This piece ties together the tops of a robot column's two towers and carries the lifting screw. Measured from the column's centre, the towers offer M8 threads at x = ±68 and ±117, y = ±160, and 6 mm pins 10 mm high at x = ±66, y = -174. The screw's bearing cup stands at x = 0, y = -143, with a 72 mm spigot and four M6 screws on an 88 mm circle, the first 22.5° from +x toward +y; it pulls or pushes with up to 3.9 kN. Two M6 rubber buffers hang below at x = ±70, y = -100. A 36 mm cable plug sits at x = 0, y = 164, with an M5 earth screw 32 mm beside it. The sheet cap above encloses a warm motor that needs air from below; its walls touch at x = ±130 and take M4 screws at y = ±143, 10 mm above the towers. 300 a year.

The screw must stand parallel to the guides on one tower, so its seat and the pin holes belong in one stiff piece. I mill it from 20 mm aluminium plate, 260 x 384 mm, and leave it bare: the earth screw earths towers and cap through this plate, and anodising would insulate its joints.

The screw's pull is the main load. Taken as a beam between the tower screws at x = ±68, the plate sees 3,900 x 136 / 4 = 133 N m. Beside the 72 mm bore, 13 + 67 = 80 mm of width remain, so the stress is 133,000 / (80 x 20² / 6) = 25 MPa. That is low for 6061-T6.

The thickness also gives the M6 threads of cup and buffers plenty of depth, and lets the cap's M4 threads sit at mid-height in the long side faces. A window of 120 x 160 mm between screw seat and cable hole airs the motor's cap. The two 6 mm holes are reamed for the towers' pins; the M8 screws pass through 9 mm holes and only clamp.

The part in CadQuery (millimetres):

```python
"""Head plate."""

import math
import cadquery as cq


def grid(us, vs):
    return [(u, v) for u in us for v in vs]


def both(a, about=0):
    return (about - a, about + a)


def ring(d, count, start=0, about=(0, 0)):
    turns = [math.radians(start + 360 * k / count) for k in range(count)]
    return [(about[0] + d / 2 * math.cos(a), about[1] + d / 2 * math.sin(a)) for a in turns]


PITCH = {3: 0.5, 4: 0.7, 5: 0.8, 6: 1, 8: 1.25, 10: 1.5, 20: 2.5}
CORE = {3: 2.5, 4: 3.3, 5: 4.2, 6: 5, 8: 6.8, 10: 8.5, 20: 17.5}
CLEAR = {3: 3.4, 4: 4.5, 5: 5.5, 6: 6.6, 8: 9, 10: 11}
LEAD_IN = 0.5
TIGHT = 0.02
TOWER_W = 260
TOWER_BACK = 192
TOWER_L = 855
TOWER_PORTS, TOWER_PORT_Y = (-117, -68, 68, 117), 160
TOWER_BOLTS = grid(TOWER_PORTS, both(TOWER_PORT_Y))
TOWER_DOWELS = grid(both(66), [-174])
HEAD_T = 20
SCREW_Y = -143
CUP_SPIGOT = 72
CUP_BOLTS = ring(88, 4, 22.5)
BUFFERS = grid(both(70), [-100])
CABLE_HOLE, CABLE_HOLE_D, HEAD_EARTH = (0, 164), 36, (32, 164)
CAP_BOLTS = grid(both(143), [TOWER_L + HEAD_T / 2])


def moved(points, by):
    return [(u + by[0], v + by[1]) for u, v in points]


def tapped(body, d, at, depth):
    """Blind threads, drilled three pitches deeper."""
    return (
        body.pushPoints(at).hole(d, depth)
        .pushPoints(at).hole(CORE[d], depth + 3 * PITCH[d])
    )


def seat(body, d, at):
    """A bore for a pilot or bearing, with its lead-in."""
    return body.pushPoints(at).cskHole(d, d + 2 * LEAD_IN, 90)


window = cq.Sketch().push([(0, 40)]).rect(120, 160).reset().vertices().fillet(30)

plate = (
    cq.Workplane("XY")
    .box(TOWER_W, 2 * TOWER_BACK, HEAD_T, centered=(True, True, False))
    .edges("|Z").fillet(4)
    .copyWorkplane(cq.Workplane("XY", origin=(0, 0, HEAD_T)))
    .placeSketch(window).cutThruAll()  # airs the motor's cap
    .pushPoints(TOWER_BOLTS).hole(CLEAR[8])
)
plate = seat(plate, CUP_SPIGOT, [(0, SCREW_Y)])
plate = seat(plate, CABLE_HOLE_D, [CABLE_HOLE])
plate = (
    plate
    .pushPoints(moved(CUP_BOLTS, (0, SCREW_Y)) + BUFFERS).hole(6)
    .pushPoints([HEAD_EARTH]).hole(5)
    .pushPoints(TOWER_DOWELS).hole(6 + TIGHT)
)
for side in (1, -1):
    face = cq.Plane(origin=(side * TOWER_W / 2, 0, 0), xDir=(0, side, 0), normal=(side, 0, 0))
    plate = tapped(
        plate.copyWorkplane(cq.Workplane(face)), 4, moved(CAP_BOLTS, (0, -TOWER_L)), 10
    )

result = plate
```
